- A small box slides forward onto a dovetail on the forearm cuff of a prosthetic hand. This part keeps it from sliding back off.
- Datum: the box's rear face, at the height of the rail's top; X forward.
- Box: its groove is 13.4 mm wide inside, with its roof 2.6 mm up.
- Cuff: a channel runs forward inside the dovetail, 6 mm wide, 2.4 high and 16.2 deep. At X 12.8 it widens to 7.4 mm behind two shoulders. A window below gives tweezers access there, once the foam liner stuck over it inside the cuff is peeled back.
- Behind the box the rail is 9 mm wide. A screw head hangs 4.4 mm above it.
- Load: handling only, since the cords pull the box forward.
- Fitted by hand, removable without damage; washed with the hand. One per hand, 40 a year.

With only handling loads to resist, a snap is enough, and no screw is needed. I print the clip flat and solid in PLA, so that its prongs bend along the layers.

Two prongs, each 2 mm wide, fill the 6 mm channel with 0.2 mm of room a side. Their barbs stand 0.5 mm past the channel's shoulders. The 1.6 mm slit lets each prong move 0.8 mm, so they pass. Over about 12.5 mm of free length that strains a prong by 1.5 × 2 × 0.5 / 12.5² = 1%. Shorter prongs would strain more.

Tapered noses lead the prongs in, and tweezers squeeze them together from below to release them.

Behind the box stands a wedge 13 mm wide and 3.4 high. It reaches 0.8 mm above the groove's roof, so the box can't ride over it, and stays 1 mm under the screw head. It slopes down to the rail's 9 mm width.

The part in build123d (millimetres):

```python
"""Retaining clip."""

from build123d import *

SEAT = 0.2  # room between the clip and the cuff or the box
RAIL_W = 9
DOVETAIL_W = 13
DOVETAIL_H = 2.4
CLIP_L, PRONG_L, PRONG_NOSE, PRONG_W, PRONG_SPAN, PRONG_BARB = 6, 16, 3, 2, 5.6, 0.5


def across(x, skew=0, y=0):
    """A section plane across the clip at x; skew turns it about Z."""
    return Plane(Pos(x, y, 0) * Rot(0, 0, skew) * Plane.YZ.location)


def prong_outline(grow=0):
    """The clip's two prongs with their barbs, seen from above."""
    half, catch = PRONG_SPAN / 2 + grow, PRONG_L - PRONG_NOSE - grow
    side = [(-1, half), (catch, half), (catch, half + SEAT + PRONG_BARB), (catch + 0.6, half + SEAT + PRONG_BARB), (PRONG_L + grow, half - SEAT)]
    with BuildSketch() as outline:
        Polygon(*[(x, -y) for x, y in side], *side[::-1], align=None)
    return outline.face()


with BuildPart() as clip:
    extrude(prong_outline(), amount=DOVETAIL_H - SEAT, dir=(0, 0, 1))
    with BuildSketch():
        with Locations((PRONG_L, 0)):
            SlotOverall(2 * PRONG_L - 1, PRONG_SPAN - 2 * PRONG_W)
    extrude(amount=DOVETAIL_H, mode=Mode.SUBTRACT)
    for x, width, height in ((-SEAT, DOVETAIL_W, DOVETAIL_H + 1), (-CLIP_L, RAIL_W, 1)):
        with BuildSketch(across(x)):
            Rectangle(width, height, align=(Align.CENTER, Align.MIN))
    loft(ruled=True)

result = clip.part
```
